Below a hand dryer's heater, the air must be gathered into two fast jets. Origin: blower axis at the foot of the motor housing; x sideways, y to the rear, z up.

- Motor housing: foot 98.4 × 86.4 mm, 2 mm wall, enters from above. Its screw bosses end at z 23, x ±62; a steel bracket's ears lie at z 20 below them.
- Heater: mica card 97 × 54 × 1 mm, held under the housing's foot. The coil, 300 °C, reaches z −14.
- Cover openings: 40 × 10 mm at x ±24, y −30, turned 8° in a V, in a sheet from z −90 to −88.8. End the jets at z −83.5.
- Bracket web and electronics: below z −33, with screw ends up to −31.2, behind y −17.5, or −5 within x ±39. The bracket's legs rise at x ±53.5; the cord clamp's screws reach in to x 49.2 at z −16.
- Lamp board: y −42.5.
- Sensor bracket: screwed on at x ±34, y −11, z −42.5. Its upright's front is at y −18.7; the sensor's M3 × 6 screws end at y −21, x ±25, z −72.5.
- Heater leads leave at the right (+x), through a notch in the housing's foot, 5 mm wide and 2.5 mm high, at y −31.5.
- Air: 17.3 l/s at about 89 m/s, 4.75 kPa, near 70 °C.
- 10,000 a year.

A 300 °C coil inside a plastic duct calls for PPS with 40% glass, injection moulded. The floor stays 14 mm below the coil.

Electronics fill the space behind, so the part is a shallow pan, 30 mm deep, that runs down into a narrow duct at the front. The duct is 89 × 15 mm inside at its top, so the air stays below 15 m/s until the nozzles. These taper to two slots of 33 × 3 mm: 194 mm², which gives 89 m/s at 17.3 l/s. Their 37 × 7 mm tips end 5.3 mm above the cover's sheet, whose openings leave 3.5 mm round each slot.

A 4 mm socket takes the housing's foot with 0.3 mm play. A recess 1 mm deep in its floor holds the heater card, which the housing's wall then traps.

Pressure pushes the outlet down with about 37 N. Two arms rise to ears, 3 mm thick, that are clamped between bosses and bracket. Two bosses under the pan take the sensor bracket. The duct would clear the ends of the sensor's M3 × 6 screws by only 0.2 mm, which a long screw uses up, so the sensor bracket's designer is asked to fit M3 × 5 screws. These leave 1.2 mm, and the 2.5 mm that passes the sensor's ear still fills the bracket's 2.3 mm of thread.

CAD program (CadQuery, mm):

```python
"""Outlet."""

from math import radians, tan
import cadquery as cq

SLOT_L, SLOT_W, NOZZLE_X, NOZZLE_Y, NOZZLE_TURN = 33, 3, 24, -82, 8
FLOOR_Z = 6.5
WALL, DRAFT, FLANGE, SPIGOT_PLAY, SOCKET_H = 2, 1, 3, 0.3, 4
AXIS_Y = -52
JOINT_Z = 90
RIM_Z = 192
TUB_W = 102
TUB_D = 90
TUB_R = 10
POCKET_W = 136
TUB_H = RIM_Z - JOINT_Z
TUB_FOOT = -TUB_H * tan(radians(DRAFT))
PILOT = {3.5: 3, 4.2: 3.6}  # for thread-forming screws in glass-filled plastic
PAN_H, DUCT_W, DUCT_D, DUCT_END, OUTLET_EAR_W = 30, 93, 19, 72, 24
CARD_W = 97
CARD_L = 54
CARD_T = 1
LEAD_W = 5
HEATER_LEAD_Y = -31.5
EAR_Z = 110
EAR_X = 62
HANGER_TOP = JOINT_Z - PAN_H - 12.5
HANGER_SCREWS = [(-34, -63), (34, -63)]


def rounded(width, depth, radius, z=0, y=0):
    """A rounded rectangle, ready to extrude from height z."""
    plan = cq.Sketch().rect(width, depth).vertices().fillet(radius)
    return cq.Workplane("XY", origin=(0, y, z)).placeSketch(plan)


def pilots(points, screw, z, depth):
    """Cored holes for thread-forming screws, from their mouths at z."""
    return (
        cq.Workplane("XY", origin=(0, 0, z))
        .pushPoints(points)
        .circle(PILOT[screw] / 2 + 0.05)
        .extrude(depth, taper=0.6)
    )


def nozzles(grow, y=NOZZLE_Y, z=0):
    pair = cq.Workplane("XY", origin=(0, 0, z))
    for s in (-1, 1):
        pair = pair.moveTo(s * NOZZLE_X, y).slot2D(SLOT_L + 2 * grow, SLOT_W + 2 * grow, s * NOZZLE_TURN)
    return pair


def tub(grow, z=0):
    """Plan of the air duct round the motor."""
    return rounded(TUB_W + 2 * grow, TUB_D + 2 * grow, TUB_R + grow, z)


duct_y, boss, ear = NOZZLE_Y - AXIS_Y, HANGER_TOP - JOINT_Z, EAR_Z - JOINT_Z
bosses = [(x, y - AXIS_Y) for x, y in HANGER_SCREWS]


def passage(inset):
    """Pan, duct and nozzles, drawn in by inset from their outside."""
    pan = tub(TUB_FOOT - inset).extrude(inset - PAN_H, taper=DRAFT)
    duct = rounded(DUCT_W - 2 * inset, DUCT_D - 2 * inset, 5 - inset, inset - PAN_H, duct_y).extrude(
        PAN_H - DUCT_END, taper=DRAFT
    )
    tips = nozzles(WALL - inset, duct_y, FLOOR_Z - JOINT_Z).extrude(
        JOINT_Z - FLOOR_Z - DUCT_END + inset, taper=-5
    )
    return pan.union(duct).union(tips)


# socket for the lower housing
outlet = tub(TUB_FOOT + SPIGOT_PLAY + WALL, -WALL).extrude(WALL + ear + FLANGE, taper=-DRAFT)

# two ears, which the bracket's screws clamp to the housing
outlet = outlet.union(rounded(2 * EAR_X + 12, OUTLET_EAR_W - 2, 5, ear).extrude(FLANGE, taper=DRAFT))
outlet = outlet.cut(tub(TUB_FOOT + SPIGOT_PLAY).extrude(ear + FLANGE, taper=-DRAFT))

# leaves an arm under each ear
for s in (-1, 1):
    outlet = outlet.cut(
        cq.Workplane("XY", origin=(0, s * (TUB_D + OUTLET_EAR_W) / 2, SOCKET_H))
        .rect(POCKET_W, TUB_D)
        .extrude(ear, taper=-DRAFT)
    )
outlet = outlet.cut(
    cq.Workplane("XY", origin=(0, 0, ear - 1))
    .pushPoints([(-EAR_X, 0), (EAR_X, 0)])
    .circle(4.8 / 2)
    .extrude(FLANGE + 2)
)

outlet = outlet.union(passage(0)).cut(passage(WALL))
outlet = outlet.edges().filter(lambda e: abs(e.Center().z - (WALL - PAN_H)) < 1e-3).fillet(1)

# the heater's seat
outlet = outlet.cut(
    cq.Workplane("XY", origin=(0, 0, -CARD_T)).box(
        CARD_W + 0.4, CARD_L + 0.4, CARD_T, centered=(True, True, False)
    )
)
outlet = outlet.cut(
    cq.Workplane("XY", origin=(TUB_W / 2, HEATER_LEAD_Y, 0)).box(
        12, LEAD_W, SOCKET_H, centered=(True, True, False)
    )
)

outlet = outlet.union(
    cq.Workplane("XY", origin=(0, 0, boss))
    .pushPoints(bosses)
    .circle(3.5)
    .extrude(-boss - PAN_H, taper=-DRAFT)
)
outlet = outlet.cut(pilots(bosses, 3.5, boss, 0.4 - boss - PAN_H))

result = outlet
```
